- A small hatch, 58 × 65 mm with 3 mm corners, closes a bay in a drone's foam body. This piece is the rim it is screwed to.
- Four M3 screws, at 23.5 mm to each side of the middle and 27 mm ahead of and behind it; removed for every journey.
- A nut for the hatch's lifting knob hangs under the sheet, 22 mm behind the middle on the centreline, and must stay clear.
- Fingers and a hex key have to reach plugs and a wing screw in the bay, so the opening should be as large as it can be.
- The foam is moulded to suit the rim.
- Air load 2 N; parked car at 60 °C.
- 600 a year, the same for left and right.

The opening matters most, so the rim is only 3 mm wide and 3 mm deep and leaves 52 × 59 mm clear. The knob's nut hangs well inside that.

Foam would not hold screws that come out on every trip. The rim is PETG with a brass insert at each corner, in a pad 9 mm across and 5 mm deep with a 4 mm hole. Each corner of the opening is cut off by 11.5 mm at 45°. That line passes 4.6 mm from the screw's centre, so it just covers the 4.5 mm radius of the pad and takes no more of the opening than it must.

It prints with the hatch seat on the bed: the seat comes out flat, the pads stand up, and no support is needed. The shape is symmetrical, so one file serves both bays.

The model, in build123d:

```python
"""Side frame."""

from build123d import *

SIDE_W = 58
SIDE_L = 65
SIDE_SCREWS = (47, 54)
RAIL, PAD_T, PAD_D = 3, 5, 9  # hatch frames
INSERT_HOLE = 4
DOWN = (Align.CENTER, Align.CENTER, Align.MAX)
SIDES = (1, -1)


def both(half):
    """A symmetric outline from its right half."""
    return [*half, *((-x, y) for x, y in reversed(half))]


def outline(points, radius=0, inside=0):
    """A polygon, with its outer corners rounded by radius and its inner ones by inside."""
    points = list(points)
    if sum(a[0] * b[1] - a[1] * b[0] for a, b in zip(points, points[1:] + points[:1])) < 0:
        points.reverse()
    with BuildSketch() as sketch:
        Polygon(*points, align=None)
        for a, b, c in zip(points[-1:] + points, points, points[1:] + points[:1]):
            turn = (b[0] - a[0]) * (c[1] - b[1]) - (b[1] - a[1]) * (c[0] - b[0])
            r = radius if turn > 0 else inside
            if r and abs(turn) > 1e-6:
                fillet(sketch.vertices().sort_by_distance((*b, 0))[0], r)
    return sketch.sketch


def grid(dx, dy):
    return [(sx * dx / 2, sy * dy / 2) for sx in SIDES for sy in SIDES]


with BuildPart() as frame:
    with BuildSketch():
        RectangleRounded(SIDE_W, SIDE_L, 3)
        x, y, corner = SIDE_W / 2 - RAIL, SIDE_L / 2 - RAIL, 11.5
        add(outline(both(((x - corner, y), (x, y - corner), (x, corner - y), (x - corner, -y))), 2), mode=Mode.SUBTRACT)
    extrude(amount=-RAIL)
    with Locations(*grid(*SIDE_SCREWS)):
        Cylinder(PAD_D / 2, PAD_T, align=DOWN)
        Hole(INSERT_HOLE / 2)

result = frame.part
```
